Midway along a telescopic arm link, this tube slides in one tube and carries the next. The outer one has a 19.2 mm bore, a mouth lined with PTFE to 19 mm over 8 mm, and two keys at 90° and 270°, 4 mm behind that mouth, whose tongues are 4.7 mm long, 1.93 mm wide and reach to 8.2 mm from the axis; they must hold the angle and end the travel with 8.5 and 58 mm standing out. The inner one is 106 mm long, 15.36 mm across with a 15.56 mm tail band, stands at least 8.5 mm out, and needs a 0.5 × 8 mm PTFE strip and two 5 mm key necks 4 mm behind this tube's mouth, under a bonded 19 mm collar. Loads are 50 N sideways, 132 mm beyond the mouth, and 7.2 N m of twist, rarely 22 N m; two a year.

Two slots 2 mm wide and 54.25 mm long take the tongues. Less the tongue's 4.7 mm and its play, that leaves the 49.5 mm stroke, so the slot ends are also the stops. Twist puts 7.2 N m / (2 × 8.8 mm) = 409 N on each slot flank, over about 3.3 mm²: some 120 MPa, repeated as the keys slide. The rare 22 N m triples this to some 375 MPa. That calls for 7075-T6, hard anodised against wear.

A groove 5 mm wide and 0.4 mm deep at the tail holds a 0.5 mm PTFE band. It stands 0.1 mm proud, so metal never touches the outer bore. The mouth is stepped to 16.5 mm for the next strip.

The 98 mm length lets the inner tube shut with 0.5 mm to spare. Bending is worst at the outer mouth when open: 50 N × 194 mm = 9.7 N m, or 33 MPa in the slotted section. The tube is turned first, then slotted and drilled.

The part in build123d (millimetres):

```python
"""Third tube, from its tail at z = 0 to its mouth at z = 98."""

import math
from build123d import *

LEAD_IN = 0.3
PIN = 2.5
PIN_SPREAD = 0.05
PIN_HOLE = PIN + PIN_SPREAD
ROOT_FLOOR = 4
TIP_PLATE_T = 5
TIP_SOCKET = 4  # the tip tube passes through its plate into the block
TUBES = [(26, 22.7, 82), (22.5, 19.2, 90), (19, 15.7, 98), (15.5, 12.2, 106), (12, 8, 115)]  # outside, bore, length
TUBE_PLAY = 0.14  # on a diameter, in bush and band as cut; 0.09 is left after hard anodising
TUBE_STROKES = [(8.5, 57), (8.5, 58), (8.5, 60), (9.5, 63)]  # how far each stands out of the one before, shut and open
STRIP_T, BUSH_L, TAIL_BAND = 0.5, 8, (1.5, 6.5)  # PTFE guide strip: a bush in each mouth and a band on each tail, so that no tube touches the next
COLLAR_L = 8
GUIDE_SLOT = 2
KEYWAY_DEPTH = 1.3
VENT, VENT_W = (13.5, 55.5), 3  # the slot in the root tube: its ends' centres
KEY_NECK = (5, 1.6)
KEY_TONGUE = (4.7, 1.35)
KEY_PLAY = 0.05
ROOT_PIN, TIP_PIN = (0, 7.5, 8), (90, TIP_PLATE_T / 2, 12)  # the pins that clock the end plates on their tubes: angle, height, length
Z = Vector(0, 0, 1)
UP, DOWN = (Align.CENTER, Align.CENTER, Align.MIN), (Align.CENTER, Align.CENTER, Align.MAX)
CUT = Mode.SUBTRACT


def both(half):
    return -half, half


def polar(radius, angle, z=0):
    return Vector(radius * math.cos(math.radians(angle)), radius * math.sin(math.radians(angle)), z)


def frame(origin, x, z):
    return Plane(origin, x_dir=x, z_dir=z).location


def facing(points, out):
    return [Plane(Vector(p), z_dir=out).location for p in points]


def on_ring(diameter, angle, z):
    """A place on a ring's outside: z points outward, x along the arm."""
    return frame(polar(diameter / 2, angle, z), Z, polar(1, angle))


def panel(us, vs, mode=Mode.ADD):
    with Locations((sum(us) / 2, sum(vs) / 2)):
        Rectangle(abs(us[1] - us[0]), abs(vs[1] - vs[0]), mode=mode)


def disc(diameter, z0, z1, mode=Mode.ADD):
    with Locations((0, 0, min(z0, z1))):
        Cylinder(diameter / 2, abs(z1 - z0), align=UP, mode=mode)


def ease(part, *rims):
    """Lead-in chamfers on the circular edges given by diameter and height."""
    circles = part.edges().filter_by(GeomType.CIRCLE)
    chamfer([e for e in circles for d, z in rims if abs(2 * e.radius - d) < 1e-3 and (e.arc_center - Z * z).length < 1e-3], LEAD_IN)


def drill(points, out, diameter, depth, blind=False):
    """Holes in a face that looks toward out; a blind one ends in the drill's point."""
    with Locations(*facing(points, out)):
        Cylinder(diameter / 2, depth, align=DOWN, mode=CUT)
        if blind:
            with Locations((0, 0, -depth)):
                Cone(0, diameter / 2, 0.3 * diameter, align=DOWN, mode=CUT)


def cone_mouth(points, out, bore, mouth):
    with Locations(*facing(points, out)):
        Cone(bore / 2, mouth / 2, (mouth - bore) / 2, align=DOWN, mode=CUT)


def ream(point, out, diameter, depth):
    drill([point], out, diameter, depth)
    cone_mouth([point], out, diameter, diameter + 2 * LEAD_IN)


def radial_holes(angles, radius, z, diameter, depth):
    for angle in angles:
        drill([polar(radius, angle, z)], polar(1, angle), diameter, depth)


def groove(root, outside, z0, z1):
    with BuildSketch(Plane.XZ, mode=Mode.PRIVATE) as section:
        panel((root / 2, outside / 2), (z0, z1))
    revolve(section.sketch, Axis.Z, mode=CUT)


def end_pin_hole(pin, diameter, z):
    radial_holes(pin[:1], diameter / 2, z, PIN_HOLE, diameter)


KEY_ANGLES = (90, 270)


def guide_slot(stage):
    """The centres of the slot's ends in a sliding tube, from its rear end."""
    return [TUBES[stage][2] - out - COLLAR_L / 2 - end for out, end in zip(TUBE_STROKES[stage - 1], both((KEY_TONGUE[0] + KEY_PLAY - GUIDE_SLOT) / 2))]


def slot_floor(stage):
    """The guide slots go through the wall; the tip tube's is blind, so that it stays stiff against twisting."""
    outside, bore, _ = TUBES[stage]
    return (outside - TUBE_PLAY) / 2 - KEYWAY_DEPTH if stage == len(TUBES) - 1 else bore / 2 - 0.3


def band_d(stage):
    """Over the guide band on a sliding tube's tail."""
    return TUBES[stage - 1][1] - TUBE_PLAY


stage = 2

outside, bore, length = TUBES[stage]
with BuildPart() as part:
    disc(outside - TUBE_PLAY, 0, length)
    ease(part, (outside - TUBE_PLAY, 0), (outside - TUBE_PLAY, length))
    disc(bore, 0, length, CUT)
    if stage < len(TUBES) - 1:
        ream((0, 0, length), Z, TUBES[stage + 1][0] + 2 * STRIP_T, BUSH_L)
        radial_holes(KEY_ANGLES, outside / 2, length - COLLAR_L / 2, KEY_NECK[0], outside / 2)
    else:
        end_pin_hole(TIP_PIN, outside, length - TIP_SOCKET - TIP_PIN[1])
    if stage:
        cone_mouth([(0, 0, 0)], -Z, bore, outside - 1.4)  # eases the bore's rear edge
        groove(band_d(stage) - 2 * STRIP_T, outside + 1, *TAIL_BAND)
        for angle in KEY_ANGLES:
            with BuildSketch(Plane(on_ring(2 * slot_floor(stage), angle, 0))):
                front, rear = guide_slot(stage)
                SlotCenterPoint(((front + rear) / 2, 0), (front, 0), GUIDE_SLOT)
            extrude(amount=outside, mode=CUT)
    else:
        end_pin_hole(ROOT_PIN, outside, ROOT_PIN[1] - ROOT_FLOOR)
        with BuildSketch(Plane(on_ring(bore - 1, 0, 0))):
            SlotCenterPoint((sum(VENT) / 2, 0), (VENT[1], 0), VENT_W)
        extrude(amount=outside, mode=CUT)

result = part.part
```
